This block guides five 8 mm component tapes (EIA-481, up to 1.1 mm thick) side by side to where a nozzle picks the parts. We need 1,800 a year.

Datum: deck top at the block's inner foot; x outward along the tapes, y across, z up, in mm.

- Tape middles: y 9.2, then every 15. The next block starts at y 75.
- Deck: groove 10 wide and 2 deep, centred on x 20; M3 threads at x 40, y 9.2 and 69.2.
- A 1.4 pin drags each tape inward by its sprocket holes, 1.75 from the tape's low-y edge. Its tip comes down to z 17.
- Each lane gets a 0.5 sheet cover lying at z 20. An M2.5 screw holds it at x 57, and a hook 2 wide enters the block at x 6.5, sloping 40° down and inward. Both are at y 2.8, then every 15. A leaf presses the tape down with up to 6 N.
- Empty tape leaves at x 0, bent down by 40°.

Tape edges rub here all day and the lanes must stand true to the head, so the block is milled from 6061 in two set-ups on a five-axis mill and anodised black. It is 66 mm long, 20 high and 74.9 wide, which leaves 0.1 to the next block.

Each track is 8.4 wide, giving the tape 0.4 of play, and 1.2 deep, so the thickest tape lies below the cover. Under it a 6.5 mm slot goes down to z 16. The tape rests on ledges of 0.95, its pockets hang free, and the pin's tip keeps 1 mm of air.

At the inner end an 11 mm notch, cut down to z 10, lets the empty tape turn down. The ribs between the tracks are 6.6 wide. They and the edge before the first track take the M2.5 threads and the slanted 2.5 mm hook holes.

A 9.9 mm tenon, 1.5 high, lines the block up in the deck's groove. The two M3 heads are sunk to z 6, below the first and last tape.

The part in FreeCAD (millimetres):

```python
"""Lane block 8 left."""

import math

import FreeCAD as App
import Part
from FreeCAD import Vector

LEFT = Vector(-1, 0, 0)
BACK = Vector(0, 1, 0)
UP = Vector(0, 0, 1)
PITCH = {2: 0.4, 2.5: 0.45, 3: 0.5, 4: 0.7, 5: 0.8, 6: 1}
CLEARANCE = {2: 2.4, 2.5: 2.9, 3: 3.4, 4: 4.5, 5: 5.5}
COUNTERBORE = {2: 4.3, 3: 6, 4: 8, 5: 10}
BANK_W = 66
BANK_H = 20
BANK_R = 3
TENON_X, TENON_W, TENON_H = 20, 10, 1.5  # lines the blocks up in a groove of the deck
LANE_PITCH = {8: 15, 12: 20, 16: 25}
TRACK_PLAY, TRACK_DEPTH, COVER_T = 0.4, 1.2, 0.5
RELIEF_H, NOTCH_H, NOTCH_L = {8: 16, 12: 13, 16: 13}, {8: 10, 12: 5, 16: 5}, 11  # floors under the tape's pockets, and where the empty tape turns down
TRACK_OFFSET = 1.7
COVER_SCREW_AT = (57, 2.8)
TONGUE_KNEE = 6.5
TONGUE_ANGLE = 40
TONGUE_WAY = App.Rotation(BACK, -TONGUE_ANGLE).multVec(LEFT)
COVER_HOOK_W, COVER_HOOK_L, HOOK_HOLE_D, HOOK_HOLE_LEAD = 2, 3.5, 2.5, 2
HOOK_HOLE_L = HOOK_HOLE_LEAD + COVER_HOOK_L + 0.5


def pad(x0, x1, y0, y1, z0, z1):
    return Part.makeBox(x1 - x0, y1 - y0, z1 - z0, Vector(x0, y0, z0))


def drill(d, points, way, depth):
    return [Part.makeCylinder(d / 2, depth, point, way) for point in points]


def clear(d, length, seats):
    """Counterbored clearance holes for a row of screws."""
    return drill(CLEARANCE[d], seats, UP * -1, length) + drill(COUNTERBORE[d], seats, UP, 16)


def tap(d, length, seats):
    """Blind tapped holes for a row of screws."""
    return drill(d, seats, UP * -1, length + 3 * PITCH[d])


def track_y(tape, lane):
    """The middle of a lane's tape track in its block."""
    return (lane + 0.5) * LANE_PITCH[tape] + TRACK_OFFSET


def block_screws(tape, count):
    return 3, 12, [Vector(40, track_y(tape, lane), 6) for lane in (0, count - 1)]


def cover_screws(tape, count):
    return 2.5, 6, [Vector(COVER_SCREW_AT[0], COVER_SCREW_AT[1] + lane * LANE_PITCH[tape], BANK_H + COVER_T) for lane in range(count)]


def hook_holes(tape, count):
    """Where the slanted holes start, above a lane block, under whose roofs the covers' hooks bear."""
    drop = math.sqrt(HOOK_HOLE_D ** 2 - COVER_HOOK_W ** 2) / 2 - COVER_T - 0.05
    start = Vector(TONGUE_KNEE, COVER_SCREW_AT[1], BANK_H) + TONGUE_WAY.cross(BACK) * drop - TONGUE_WAY * HOOK_HOLE_LEAD
    return [start + Vector(0, lane * LANE_PITCH[tape], 0) for lane in range(count)]


def lane_block(tape, count):
    length, track = count * LANE_PITCH[tape], tape + TRACK_PLAY

    piece = pad(0, BANK_W, 0.05, length - 0.05, 0, BANK_H)
    top_ends = [
        e for e in piece.Edges
        if abs(e.CenterOfMass.z - BANK_H) < 0.01 and abs(e.CenterOfMass.x - BANK_W / 2) > 1
    ]
    piece = piece.makeFillet(BANK_R, top_ends)
    tenon = pad(TENON_X - TENON_W / 2 + 0.05, TENON_X + TENON_W / 2 - 0.05, 6, length - 6, -TENON_H, 0)
    piece = piece.fuse(tenon).removeSplitter()

    cuts = []
    for lane in range(count):
        y = track_y(tape, lane)
        # track for EIA-481 tape
        cuts.append(pad(0, BANK_W, y - track / 2, y + track / 2, BANK_H - TRACK_DEPTH, BANK_H + TRACK_DEPTH))
        # room for the pockets and the drag pin
        relief = tape - 1.5
        cuts.append(pad(0, BANK_W, y - relief / 2, y + relief / 2, RELIEF_H[tape], BANK_H + TRACK_DEPTH))
        notch = pad(-NOTCH_L, NOTCH_L, y - track / 2, y + track / 2, NOTCH_H[tape], NOTCH_H[tape] + BANK_H)
        upright = [e for e in notch.Edges if abs(e.Vertexes[0].Z - e.Vertexes[1].Z) > 1]
        cuts.append(notch.makeFillet(3.5, upright))
    piece = piece.cut(cuts).removeSplitter()

    holes = clear(*block_screws(tape, count))
    holes += tap(*cover_screws(tape, count))
    holes += drill(HOOK_HOLE_D, hook_holes(tape, count), TONGUE_WAY, HOOK_HOLE_L)
    return piece.cut(holes).removeSplitter()


result = lane_block(8, 5)
Part.show(result)
```
